Wound on this cylinder are 200 m of 5.5 mm tether, in up to eight layers at 6 mm pitch, each pulled with up to 108 N. Lengths count along the axis from the reel's middle: flanges with a 208 bore bear on its ends at −106 and 86, each with eight M4 screws on a 219 circle. Two discs of 207.5 diameter carry it inside, at −70 to −60 and 60 to 70, and have M5 threads in their rims at 30, 150 and 270 degrees. The tether's end comes out at −30, angle 0, through an anchor put in from inside, with a 35 mm spigot and a 40 mm shoulder. The reel works outdoors and is lifted by hand; 150 a year.

Weight matters in a reel that is lifted, so the wall follows the load. The core is turned from aluminium 6061-T6 tube, 230 outside and 208 inside. Its 11 mm ends leave 3.5 mm on each side of the M4 threads.

Between the discs, from −57 to 57, it is bored out to 224. That saves 0.62 litres, or 1.7 kg, and leaves a 3 mm wall. Eight layers squeeze this wall with 8 × 108 / (6 × 3) = 48 MPa. At the edge of the anchor's hole the stress is about three times that, 144 MPa, against a yield of some 275.

The M5 screws enter radially and are countersunk, so the first layer lies on a smooth surface. The anchor's hole is bored across at 35 mm, and the shoulder bears on the wall from within, where the tether's pull holds it.

CAD program (build123d, mm):

```python
"""Drum core."""

import math
from build123d import *

CORE_D = 230
CORE_BORE = 208
DRUM_NEAR = -106
DRUM_FAR = 86
WEB_T, WEBS = 10, (-70, 60)
CORE_RELIEF = (224, 57)
TAIL_Y = -30
ANCHOR_HOLE = 35
PITCH = {1.6: 0.35, 2: 0.4, 2.5: 0.45, 3: 0.5, 4: 0.7, 5: 0.8, 6: 1, 8: 1.25, 10: 1.5}
CLEAR = {1.6: 1.8, 2: 2.4, 2.5: 2.9, 3: 3.4, 4: 4.5, 5: 5.5, 6: 6.6, 8: 9}
AXES = {"X": Vector(1, 0, 0), "Y": Vector(0, 1, 0), "Z": Vector(0, 0, 1)}
MIDDLE = [(0, 0)]
BASED = (Align.CENTER, Align.CENTER, Align.MIN)
CUT = Mode.SUBTRACT


def polar(r, angle, about=(0, 0)):
    return about[0] + r * math.cos(math.radians(angle)), about[1] + r * math.sin(math.radians(angle))


def ring_of(r, count, first=0, about=(0, 0)):
    return [polar(r, first + 360 * k / count, about) for k in range(count)]


def level(axis, at):
    return {"X": Plane.YZ.offset(at), "Y": Plane.XZ.offset(-at), "Z": Plane.XY.offset(at)}[axis]


def seat(axis, at, u=0, v=0, way=1):
    """A place on a level, with its z along the axis (way 1) or against it."""
    return Location(Plane(level(axis, at).from_local_coords((u, v)), x_dir=AXES["Y" if axis == "X" else "X"], z_dir=AXES[axis] * way))


def boss(axis, a, b, d, spots=MIDDLE, mode=Mode.ADD):
    with Locations(*(seat(axis, min(a, b), *p) for p in spots)):
        Cylinder(d / 2, abs(b - a), align=BASED, mode=mode)


def drill(axis, a, b, d, spots=MIDDLE):
    boss(axis, a, b, d, spots, CUT)


def cone(axis, a, b, da, db, spots=MIDDLE, mode=CUT):
    with Locations(*(seat(axis, a, *p, way=1 if b > a else -1) for p in spots)):
        Cone(da / 2, db / 2, abs(b - a), align=BASED, mode=mode)


def blind(axis, a, b, d, pilot, further, spots):
    """A hole of d from a to b, whose pilot runs further and ends in the drill's point."""
    way = 1 if b > a else -1
    drill(axis, a, b, d, spots)
    drill(axis, b, b + way * further, pilot, spots)
    cone(axis, b + way * further, b + way * (further + pilot / 2 * math.tan(math.radians(20))), pilot, 0, spots)


def tap(axis, a, b, d, spots=MIDDLE, pitch=None):
    pitch = pitch or PITCH[d]
    blind(axis, a, b, d, d - pitch, 2 * pitch, spots)


def countersink(axis, a, b, d, spots=MIDDLE):
    """For an ISO 10642 screw of size d whose head lies flush with level a."""
    drill(axis, a, b, CLEAR[d], spots)
    cone(axis, a, a + math.copysign(2.24 * d - CLEAR[d], b - a) / 2, 2.24 * d, CLEAR[d], spots)


FLANGE_SCREWS, WEB_SCREWS = ring_of((CORE_D + CORE_BORE) / 4, 8, 15), (30, 150, 270)


def radial(angle, r, z):
    """A place on a cylinder about z, with its own z pointing outward."""
    return Rot(0, 0, angle) * seat("X", r, 0, z)


with BuildPart() as core:
    boss("Z", DRUM_NEAR, DRUM_FAR, CORE_D)
    drill("Z", DRUM_NEAR, DRUM_FAR, CORE_BORE)
    drill("Z", -CORE_RELIEF[1], CORE_RELIEF[1], CORE_RELIEF[0])
    tap("Z", DRUM_NEAR, DRUM_NEAR + 10, 4, FLANGE_SCREWS)
    tap("Z", DRUM_FAR, DRUM_FAR - 10, 4, FLANGE_SCREWS)
    with Locations(*(radial(a, CORE_D / 2, z + WEB_T / 2) for a in WEB_SCREWS for z in WEBS)):
        countersink("Z", 0, -13, 5)
    drill("X", 100, CORE_D / 2, ANCHOR_HOLE, [(0, TAIL_Y)])  # the tether's inner end comes through here

result = core.part
```
